Each side of our folding hamper is two half panels, and each half has four level grid wires. That makes 800,000 a year.

Measure from the half's corner hinge line and from the plane of its frame. Two uprights of 2.5 mm wire stand at 15 and 72.35 mm, centred 3.05 mm outside the plane. The frame's long upright, 4 mm wire, is in the plane at 129.7 mm. There is no frame wire at the corner end apart from short hinge pins.

A 4 mm post stands 5.15 mm beyond the long upright. As the side folds, it swings round to the outer face of that upright. On the inner face, a folded wall leaves 4.6 mm from the plane.

Laundry pushes outward with up to 15 N, spread. All three uprights are to be resistance welded to the wire, with 0.2 mm of setdown.

The post decides which side of the long upright the wire may lap. Folded, the post's face is 3.15 mm from the frame's plane, and a wire lapped on the outer face would reach 4.3. So it laps the inner face.

From the corner end the wire runs 0.75 mm outside the plane, touching the inner sides of the two light uprights. It bends 2.5 mm past the second one and slants through the plane, to cross the long upright 3.05 mm inside it. Its tip reaches 4.4 mm, within the 4.6 allowed.

That end runs 2 mm past the upright's centre. The other stops 2 mm past the first light upright, since there is nothing beyond to weld to.

It is 2.5 mm C10C wire, cut from the coil and set over at one end only.

The model, in FreeCAD:

```python
"""Side level wire."""

import math

import FreeCAD as App
import Part
from FreeCAD import Vector

FRAME_D = 4
GRID_D = 2.5
BEND = 1.5  # centre-line radius, in wire diameters
OVERHANG = 2  # of a grid wire's end, past the centre of the last wire that it crosses
SETDOWN = 0.2
TOUCH = (FRAME_D + GRID_D) / 2
LAP = TOUCH - SETDOWN  # from a frame's plane to the wires that are welded on it
FLUSH = TOUCH - GRID_D  # and to the wires under those, whose ends are set over to lap the frame too
DEPTH = 280  # between the front and rear uprights
STRIP_T = 1
HINGE_PLAY = 0.7  # 0.4 is left between the coats
SLEEVE_BORE = FRAME_D + HINGE_PLAY
SLEEVE_R = SLEEVE_BORE / 2 + STRIP_T
KNUCKLE = SLEEVE_R + FRAME_D / 2 - SETDOWN  # from a sleeve's axis to the wire that it is welded on
SIDE_W = DEPTH / 2 - 2 * KNUCKLE
SIDE_EDGE = 15  # from the corner pins to the first upright
SIDE_UPRIGHTS = (SIDE_EDGE, (SIDE_EDGE + SIDE_W) / 2)


def set_end(last, frame, lap):
    """The end of a wire and the slight bend past its last crossing, as (along it, off the frame's plane)."""
    bend = last + GRID_D
    return [(frame + OVERHANG, lap + (lap - FLUSH) * OVERHANG / (frame - bend)), (bend, FLUSH)]


SIDE_LEVEL_WIRE = [Vector(-off, y, 0) for y, off in  # it laps the inner side, where the post doesn't come
                   set_end(SIDE_UPRIGHTS[1], SIDE_W, -LAP) + [(SIDE_UPRIGHTS[0] - OVERHANG, FLUSH)]]
start, corner, end = SIDE_LEVEL_WIRE
d = GRID_D

r = BEND * d
to_start = (start - corner).normalize()
to_end = (end - corner).normalize()
half = (corner - start).getAngle(end - corner) / 2
arc_start = corner + to_start * (r * math.tan(half))
arc_mid = corner + (to_start + to_end).normalize() * (r / math.cos(half) - r)
arc_end = corner + to_end * (r * math.tan(half))

path = Part.Wire([
    Part.LineSegment(start, arc_start).toShape(),
    Part.Arc(arc_start, arc_mid, arc_end).toShape(),
    Part.LineSegment(arc_end, end).toShape(),
])
profile = Part.Wire(Part.makeCircle(d / 2, start, corner - start))

result = path.makePipeShell([profile], True, False)
Part.show(result)
```
